An aircraft's 35 mm outrunner motor has to be mounted on a firewall that can be reached only from the motor's side. From the motor's axis, its base has M3 threads at 9.5 mm left and right and 12.5 mm above and below, with four 5.6 mm air holes between them at a radius of 13 mm; the firewall has four M3 threads on a 44 mm circle and air holes between those, and the motor may be turned to any angle. The mount carries 25 N of thrust towards the firewall, 0.7 N m of torque and a 10 g landing with a motor and propeller of 0.24 kg, and must leave the cooling air its way.

The motor's threads face the firewall, so its screws have to go in before it is mounted. That calls for an adapter: screwed to the motor on the bench, then to the firewall from outside.

A full disc would cover the air holes. A cross with arms 11 mm wide, laid along the motor's screws, passes the holes with 0.9 mm to spare. Its outer holes lie on the same arms at 22 mm, where a 7 mm washer clears the 35 mm motor by 1 mm. The torque puts only 0.7 / (4 × 0.022) = 8 N on each outer screw.

The plate is 3 mm aluminium, cut by laser, then drilled and countersunk. The countersinks, 6.8 mm across and 1.7 mm deep, sink the motor's screws flush so that the cross lies flat on the firewall. The inner corners have a 3 mm radius.

CAD program (CadQuery, mm):

```python
"""Motor cross. Its arms lie on the motor's screws, and leave the air holes between them open."""

import cadquery as cq

M3_CLEAR = 3.4
MOTOR_HOLES = [(9.5, 0), (-9.5, 0), (0, 12.5), (0, -12.5)]  # M3 pairs at 19 and 25, the standard of 35 mm motors
CROSS_T, CROSS_R, CROSS_W = 3, 22, 11
CSK_D = 6.8  # takes an ISO 10642 M3 head

arm = cq.Workplane("XY").slot2D(2 * CROSS_R + CROSS_W, CROSS_W).extrude(CROSS_T)

cross = (
    arm.union(arm.rotate((0, 0, 0), (0, 0, 1), 90))
    .edges("|Z")
    .edges(cq.selectors.BoxSelector((-CROSS_W, -CROSS_W, -1), (CROSS_W, CROSS_W, CROSS_T + 1)))
    .fillet(3)
    .faces(">Z")
    .workplane(origin=(0, 0, 0))
    .hole(2 * 3.5)
    .faces(">Z")
    .workplane(origin=(0, 0, 0))
    .polarArray(CROSS_R, 0, 360, 4)
    .hole(M3_CLEAR)
    .faces("<Z")
    .workplane(origin=(0, 0, 0))
    .pushPoints(MOTOR_HOLES)
    .cskHole(M3_CLEAR, CSK_D, 90)
)

result = cross
```
